Inside a closed linear axis, one piece joins four guide blocks, a ball nut and the table above. From the blocks' top face, the middle plane and mid-length: the blocks, 48 mm wide, are centred ±65 along and ±70 across, each with M6 threads on a 35 square, on two rails whose spacing may vary slightly; the nut's axis is 2 below, with a body 40 in diameter and 73 long, and a flange against the end at -100, with six M6 screws on a 51 circle, three on each side: level with the axis, 45° above it and 45° below; the table stands 32 up on M6 screws at ±25 and ±68 along, ±63 across, with 6 mm pins at ±63 in the middle; a grease distributor sits 25 up on M4 screws at ±24 across; buffers of 30 diameter, ±46 across and 17 up, strike at ±100. Thrust reaches 3.8 kN and a buffer strike 6.6 kN in all, and 400 are needed a year.

The seats for the blocks and the table run the full length, so the piece is an extrusion in 6063, sawn a little over length, with stock left on the seats for milling. The ends are milled to 200 mm, the nut's end square to the finished block seats and to the shoulder that the blocks butt on. These line the piece up with the screw, so the flange sits square to it.

A deck 17 mm thick lies on the blocks. The blocks of one rail butt on a 3 mm shoulder; on the other side the shoulder stands 0.3 mm clear, so a small error in rail spacing does not load the blocks. Two raised strips, 31 to 71 mm from the middle, carry the table, and they also give each buffer a full face to strike. The inner block screws lie under these strips, so their heads go down 11 mm bores.

The nut's seat is 40.4 mm in diameter. It lets the nut settle on the screw's own line before its flange is tightened. When the thrust pulls on the flange, the six screws share it at 3.8 / 6 = 0.6 kN each.

CAD program (build123d, mm):

```python
"""Carriage. Sits on the four blocks, holds the ball nut and carries the table.

x runs from mid-length and y from the middle plane; z = 0 lies 63 below the blocks' top face.
"""

from math import acos, cos, radians, sin, tan
from typing import NamedTuple
from build123d import *

SEAT_Z = 30
RAIL_Y = 70
BLOCK_X = 65
BLOCK_W = 48
BLOCK_H = 33
BLOCK_HOLES = 35
BLOCK_FLOAT = 0.3                              # the blocks of the second rail find their place under the carriage
CARRIAGE_L, DECK_Y, DECK_T, DECK_SHOULDER = 200, 95, 17, 3
DECK_Z = SEAT_Z + BLOCK_H
BOSS_Y, BOSS_Z0, BOSS_Z1, NUT_CORE = 33, 35, 88, 39.8
WEB_Y, WEB_T = 63, 16                          # the table's two webs, which stand on the raised strips: middle and thickness
TABLE_SCREW_X = (25, 68)
FEEDER_SCREW_Y = 24
SCREW_Z = 61
NUT_D = 40
NUT_L = 85
NUT_FLANGE_T = 12
NUT_CIRCLE = 51
NUT_SEAT_D = NUT_D + 0.4                       # the nut finds the screw's line before its flange is drawn tight
BUFFER_Y = 46
BUFFER_Z = 80
BUFFER_D = 30
LEAD_IN = 0.5
DOWEL_D = 6
DOWEL_SEAT = 10
DOWEL_TIGHT = DOWEL_D - 0.03
PITCHES = {3: 0.5, 4: 0.7, 5: 0.8, 6: 1, 8: 1.25}
UP = (0, 0, 1)
DOWN = (0, 0, -1)
FORE = (1, 0, 0)
AFT = (-1, 0, 0)
BOTH = (-1, 1)


def trace(corners):
    """Lines (start, end) and arcs (start, end, centre, anticlockwise) round corners (u, v) or (u, v, radius)."""
    turns = []
    for before, corner, after in zip(corners[-1:] + corners[:-1], corners, corners[1:] + corners[:1]):
        point, radius = complex(*corner[:2]), corner[2] if len(corner) > 2 else 0
        back, on = (complex(*other[:2]) - point for other in (before, after))
        back, on = back / abs(back), on / abs(on)
        half = acos(max(-1, min(1, (back / on).real))) / 2
        if not radius:
            turns.append((point, point))
            continue
        centre = point + (back + on) / abs(back + on) * radius / sin(half)
        turns.append((point + back * radius / tan(half), point + on * radius / tan(half), centre, (back / on).imag > 0))
    steps = []
    for turn, following in zip(turns, turns[1:] + turns[:1]):
        steps += [turn] * (len(turn) > 2) + [(turn[1], following[0])] * (abs(turn[1] - following[0]) > 1e-6)
    return steps


def sketch(corners, plane=Plane.XY):
    with BuildSketch(plane) as drawn:
        with BuildLine():
            for start, end, *arc in trace(corners):
                if arc:
                    chord = (start + end) / 2 - arc[0]
                    middle = arc[0] + chord / abs(chord) * abs(start - arc[0])
                    ThreePointArc(*((p.real, p.imag) for p in (start, middle, end)))
                else:
                    Line((start.real, start.imag), (end.real, end.imag))
        make_face()
    return drawn.sketch


def flipped(half):
    return [(-u, *rest) for u, *rest in reversed(half)]


def ring(circle, angles):
    return [(circle / 2 * cos(radians(a)), circle / 2 * sin(radians(a))) for a in angles]


def turned(profile, mode=Mode.ADD):
    """A solid of revolution about z, from corners (radius, z)."""
    return revolve(sketch(profile, Plane.XZ), Axis.Z, mode=mode)


class Holes(NamedTuple):
    """Like holes, entered from the side that `facing` points to. Threads are plain, at the major diameter."""
    kind: str
    d: float
    depth: float
    facing: tuple
    points: list
    core: float      # the drill
    drilled: float   # depth of its full diameter
    pitch: float = 0
    pointed: bool = False
    through: bool = False
    lead: float = 0  # chamfer at the mouth


def drilled(d, depth, facing, points, countersink=None):
    return Holes("drill", d, depth, facing, points, d, depth, through=True, lead=((countersink or d) - d) / 2)


def sunk(d, depth, facing, points):
    return Holes("counterbore", d, depth, facing, points, d, depth)


def reamed(d, depth, facing, points, through=False):
    return Holes("ream", d, depth, facing, points, round(d - 0.2, 1), depth + (not through), 0, not through, through, LEAD_IN)


def dowel_seats(points):
    """A dowel is pressed down to the flat floor."""
    return reamed(DOWEL_TIGHT, DOWEL_SEAT - 0.5, UP, points)._replace(drilled=DOWEL_SEAT, pointed=False)


def tapped(d, depth, facing, points, through=False, pitch=None, core=None, flat=False):
    pitch = pitch or PITCHES[d]
    return Holes("tap", d, depth, facing, points, core or round(d - pitch + 0.01, 1), depth if through else depth + 1.6 * pitch, pitch, not (through or flat), through)


def drill(patterns):
    """Cuts the patterns into the part that is being built."""
    for holes in patterns.values():
        r, core, lead = holes.d / 2, holes.core / 2, holes.lead
        profile = [(0, 0), (r + lead, 0), (r, -lead), (r, -holes.depth), (core, -holes.depth), (core, -holes.drilled), (0, -holes.drilled - holes.pointed * core / tan(radians(59)))]
        profile = [p for k, p in enumerate(profile) if p != profile[k - 1] and not (holes.through and k in (4, 5))]
        with BuildPart(mode=Mode.PRIVATE) as cutter:
            turned(profile)
        with Locations(*(Plane(point, z_dir=holes.facing) for point in holes.points)):
            add(cutter.part, mode=Mode.SUBTRACT)


def bore(d, x0, x1, y, z, lead_ins=BOTH):
    """A bore along x, with a lead-in at its low (-1) and its high (1) end."""
    low, high = (LEAD_IN * (end in lead_ins) for end in BOTH)
    profile = [(x0, 0), (x0, d / 2 + low), (x0 + low, d / 2), (x1 - high, d / 2), (x1, d / 2 + high), (x1, 0)]
    profile = [p for k, p in enumerate(profile) if p != profile[k - 1]]
    revolve(sketch(profile, Plane((0, y, z))), Axis((0, y, z), FORE), mode=Mode.SUBTRACT)


def along_x(corners, x0, x1, mode=Mode.ADD):
    """Extrudes a section (y, z) from x0 to x1."""
    extrude(sketch(corners, Plane.YZ.offset(x0)), x1 - x0, dir=FORE, mode=mode)


NUT_SCREWS = ring(NUT_CIRCLE, (-45, 0, 45, 135, 180, 225))
BLOCK_SCREWS = [(s * BLOCK_X + u * BLOCK_HOLES / 2, t * RAIL_Y + v * BLOCK_HOLES / 2) for t in BOTH for v in BOTH for s in BOTH for u in BOTH]
TABLE_SCREWS = [(x, t * WEB_Y) for t in BOTH for x in sorted(s * x for s in BOTH for x in TABLE_SCREW_X)]
TABLE_DOWELS = [(0, s * WEB_Y) for s in BOTH]
ANVIL_Y, ANVIL_Z = BUFFER_Y - BUFFER_D / 2, BUFFER_Z + BUFFER_D / 2  # the carriage meets the whole face of each buffer, and the table stands on its top
BLOCK_SHOULDER_Y = RAIL_Y - BLOCK_W / 2
NUT_SEAT_L = NUT_L - NUT_FLANGE_T + 2
CARRIAGE_HOLES = {
    "block screws": drilled(6.6, DECK_T, DOWN, [(x, y, DECK_Z) for x, y in BLOCK_SCREWS]),
    "heads of the inner block screws": sunk(11, ANVIL_Z - DECK_Z - DECK_T, UP, [(x, y, ANVIL_Z) for x, y in BLOCK_SCREWS if abs(y) < RAIL_Y]),
    "table screws": tapped(6, 13, UP, [(x, y, ANVIL_Z) for x, y in TABLE_SCREWS]),
    "table dowels": dowel_seats([(x, y, ANVIL_Z) for x, y in TABLE_DOWELS]),
    "distributor screws": tapped(4, 10, UP, [(0, s * FEEDER_SCREW_Y, BOSS_Z1) for s in BOTH]),
    "nut screws": tapped(6, 14.5, AFT, [(-CARRIAGE_L / 2, y, SCREW_Z + z) for y, z in NUT_SCREWS]),
}


def carriage_section(stock=0):
    """Finished, or as extruded with stock on the block seats, their shoulders and the seats of the table."""
    def half(shoulder):
        deck, web = DECK_Z + DECK_T, WEB_Y + WEB_T / 2
        return [
            (BOSS_Y, BOSS_Z0, 4), (BOSS_Y, DECK_Z - DECK_SHOULDER, 4), (shoulder, DECK_Z - DECK_SHOULDER), (shoulder, DECK_Z - stock), (DECK_Y, DECK_Z - stock), (DECK_Y, deck, 1),
            (web, deck, 4), (web, ANVIL_Z + stock), (ANVIL_Y, ANVIL_Z + stock), (ANVIL_Y, BOSS_Z1, 1)]
    return half(BLOCK_SHOULDER_Y + stock) + flipped(half(BLOCK_SHOULDER_Y + (stock or -BLOCK_FLOAT)))


with BuildPart() as carriage:
    along_x(carriage_section(), -CARRIAGE_L / 2, CARRIAGE_L / 2)
    bore(NUT_CORE, -CARRIAGE_L / 2, CARRIAGE_L / 2, 0, SCREW_Z, lead_ins=())
    bore(NUT_SEAT_D, -CARRIAGE_L / 2, NUT_SEAT_L - CARRIAGE_L / 2, 0, SCREW_Z, lead_ins=(-1,))
    drill(CARRIAGE_HOLES)

result = carriage.part
```
